- Job: last wheel of a walking toy's gearbox. It drives the crankshaft through a clutch that must hold 80 N mm and slip near 100.
- Datum: face of the clutch disc, on the shaft's axis; heights away from the disc.
- Driving pinion: acetal, module 0.5, 10 teeth, profile shift +0.3, axis 11.5 mm away, teeth from 0.1 to 4.3 mm. The wheel turns 3.6 times slower, at 68 rpm.
- Clutch disc, acetal: a sleeve 5 mm in diameter and 2 mm high, and six radial V ridges, 0.9 mm high and 1.65 mm wide at the root, from 3.6 to 6.7 mm radius.
- Spring on the far side: 5.1 mm outside, 0.55 mm wire, 7.5 N.
- The shaft, a 3 mm hexagon, passes through freely.
- A neighbouring wheel overlaps this one at 4.3 mm height.
- Greased; 100,000 a year.

The ratio gives 36 teeth, and the centre distance asks for a shift of -0.3 to match the pinion. It is moulded in PA6 because pinion and disc are acetal, so like does not rub on like. At slip the teeth carry 100 / 9 = 11 N.

The wheel is 3 mm thick. When the clutch slips it rides up 0.9 mm over the ridges, so its face reaches 3.9 mm. It stays in mesh and clears the neighbour by 0.4 mm.

Six V grooves, 1.0 mm deep, take the ridges with a little room. The bore has a step. It is 5.1 mm for the first 2.1 mm, to run on the sleeve, and then 3.8 mm round the hexagon. The 0.9 mm web left there is the spring's seat; a straight 5.1 mm bore would leave it none.

CAD program (CadQuery, mm):

```python
"""Output gear. It is loose on the sleeve of the clutch disc, on which its spring presses it. When a leg is held it rides up over the ridges.

y runs along the shaft, away from the disc, whose face lies at y = -11.2."""

import math
import cadquery as cq


def spot(reach, angle):
    """The point of the side view (x, z) that lies so far from the axis, at that angle above +x."""
    return reach * math.cos(math.radians(angle)), reach * math.sin(math.radians(angle))


MODULE, SHIFT, BACKLASH = 0.5, 0.3, 0.08
OUTPUT_TEETH = 36
OUTPUT_Y = (-11.2, -8.2)
SHAFT_AF = 3
CLUTCH_SLEEVE = (5, 2)
CLUTCH_RIDGES = (OUTPUT_Y[0], 3.6, 6.7, 1.65, 1.1, 6)  # y, inner, outer, wide, high, count


def side(y):
    """The side view's plane at y; its normal points to -y."""
    return cq.Workplane("XZ", origin=(0, y, 0))


def hole(d, y0, y1):
    return side(y0).circle(d / 2).extrude(y0 - y1)


def half_tooth(teeth, shift, radius):
    """Half the angle, in degrees, that a 20 degree involute tooth takes at a radius."""
    pitch, pressure = MODULE * teeth / 2, math.radians(20)
    there = math.acos(min(pitch * math.cos(pressure) / radius, 1))
    thick = MODULE * (math.pi / 2 + 2 * shift * math.tan(pressure)) - BACKLASH / 2
    return math.degrees(thick / 2 / pitch + math.tan(pressure) - pressure - math.tan(there) + there)


def tip_radius(teeth, shift):
    return MODULE * (teeth / 2 + shift + min(0.4 + teeth / 20, 1))


def spur(teeth, shift, y0, y1):
    """A spur gear from y0 to y1, whose flanks run straight below the base circle."""
    root, tip, step = MODULE * (teeth / 2 + shift - 1.25), tip_radius(teeth, shift), 360 / teeth
    start = MODULE * teeth / 2 * math.cos(math.radians(20))
    middle = (start + tip) / 2
    foot, waist, top = (half_tooth(teeth, shift, r) for r in (start, middle, tip))
    outline = side(y0).moveTo(*spot(root, -foot))
    for k in range(teeth):
        a = k * step
        outline = (
            outline.lineTo(*spot(start, a - foot))
            .threePointArc(spot(middle, a - waist), spot(tip, a - top))
            .threePointArc(spot(tip, a), spot(tip, a + top))
            .threePointArc(spot(middle, a + waist), spot(start, a + foot))
            .lineTo(*spot(root, a + foot))
            .threePointArc(spot(root, a + step / 2), spot(root, a + step - foot))
        )
    return outline.close().extrude(y0 - y1)


def clutch_grooves(ridges, sunk):
    """The grooves for the V ridges that spread from the axis and point to +y."""
    y, inner, outer, wide, high, count = ridges
    root, crest = wide / 2 * (high + sunk) / high, wide / 2 * (0.2 - sunk) / high
    section = [(y - sunk, -root), (y - sunk, root), (y + high - 0.2 + sunk, crest), (y + high - 0.2 + sunk, -crest)]
    groove = cq.Workplane("YZ", origin=(inner - sunk, 0, 0)).polyline(section).close().extrude(outer - inner + 2 * sunk)
    return [groove.rotate((0, 0, 0), (0, 1, 0), -360 * k / count) for k in range(count)]


d, long = CLUTCH_SLEEVE
wheel = (
    spur(OUTPUT_TEETH, -SHIFT, *OUTPUT_Y)
    .cut(hole(d + 0.1, OUTPUT_Y[0] - 1, OUTPUT_Y[0] + long + 0.1))
    .cut(hole(SHAFT_AF + 0.8, OUTPUT_Y[0], 1))
)
for groove in clutch_grooves(CLUTCH_RIDGES, 0.1):
    wheel = wheel.cut(groove)

result = wheel
```
